- Gives metal to cut away when a servo motor's rotor is balanced, in a plane at each end of the core.
- Shaft seat: 15.022 mm steel. The ring must keep its hold from room temperature to about 115 °C, at 6,600 rpm.
- Core: the ring lies against its end face. Magnets sit round the core, between radii of 11 and 14 mm, and end 0.25 mm short of that face. Their flux must not be bridged from pole to pole.
- Stator: bore 29.4 mm, so nothing may stand out beyond the rotor's 28 mm.
- Axial room at the front: 3 mm, between the core and a 17.5 mm collar on the shaft.
- 16,000 a year.

Steel would link neighbouring poles at the magnets' ends and waste their flux, so the ring is brass. C360 turns quickly from bar and drills cleanly at the balancing machine.

The outside is 27 mm. That puts the metal far out while staying inside the rotor's 28 mm, and it also covers most of the magnets' ends, so none can creep out. The length is 3 mm, all that the front offers.

The bore is 14.98 mm, a press fit of 0.04 mm. Brass grows more than steel: 15 x 8.5e-6 x 95 K = 0.012 mm is lost when hot, and 0.028 mm still holds. Edges are chamfered by 0.3 mm, which leads the ring onto the shaft. Both ends use the same piece, either way round.

The model, in CadQuery:

```python
"""Balance ring."""

import cadquery as cq

CORE_BORE = 15
CORE_GRIP = 0.022  # the shaft's seat is 15 p5, drawn at the middle of its tolerance
RING_GRIP = 0.04  # the brass outgrows the shaft by 0.012 when hot
RING_D, RING_L, RING_EDGE = 27, 3, 0.3
RING_BORE = CORE_BORE + CORE_GRIP - RING_GRIP

ring = (
    cq.Workplane("XY")
    .circle(RING_D / 2)
    .circle(RING_BORE / 2)
    .extrude(RING_L)
    .faces("<Z or >Z")
    .edges()
    .chamfer(RING_EDGE)
)

result = ring
```
